An upright light strip on a truck's front cover shows people what the truck is about to do. This part closes the strip's window and spreads the light of a row of LEDs.

Depths are from the cover's outer face.

- The cover is 3 mm thick, painted ABS. Its window is 408 × 26 mm, with corners of R6.
- LEDs stand in a row on a board whose face is 11.4 deep.
- The board sits in a metal channel bonded behind the cover. The channel's side walls are 45 apart, and it is 420 long.
- The front should be flush, with nothing to catch a sleeve.
- It must not fall out when someone pushes it from the front or the cover is knocked.
- Single LEDs should not show as points.
- Indoors; 200 a year, without a tool of its own.

With no money for a mould, this is a job for sheet: 5 mm opal acrylic, routed to shape. Opal scatters the light through its whole thickness. That helps, because the LEDs' board is only 6.4 mm behind it.

The piece has two steps. A tongue of 407 × 25 mm fills the window and is as thick as the cover, so its face ends flush. The gap of 0.5 mm all round takes up the tolerance of a routed opening in formed sheet. The tongue's corners have the window's own R6.

Behind it a 2 mm lip spreads 6 mm past the window on every side, to 420 × 38. That gives the adhesive a continuous band on the back of the cover, out of sight. The lip also fits between the channel's walls, with 3.5 mm to spare at each side.

A push from the front loads the bonded band; a knock from behind only presses the lip against the cover.

The model, in CadQuery:

```python
"""Light diffuser."""

import cadquery as cq

COVER_T = 3
STRIP_W, STRIP_Z, STRIP_R = 26, (268, 676), 6
DIFFUSER_T, DIFFUSER_LIP = 5, 6


def make_diffuser():
    """Its lip is bonded behind the cover, and its tongue fills the slot.

    z = 0 is the lip's back, 5 deep in the cover, and z points out to the front; x runs up the strip.
    """
    half = (STRIP_Z[1] - STRIP_Z[0]) / 2
    lip = (
        cq.Workplane("XY")
        .rect(2 * (half + DIFFUSER_LIP), STRIP_W + 2 * DIFFUSER_LIP)
        .extrude(DIFFUSER_T - COVER_T)
        .edges("|Z")
        .fillet(8)
    )
    tongue = (
        cq.Workplane("XY")
        .rect(2 * half - 1, STRIP_W - 1)
        .extrude(DIFFUSER_T)
        .edges("|Z")
        .fillet(STRIP_R)
    )
    return lip.union(tongue)


result = make_diffuser()
```
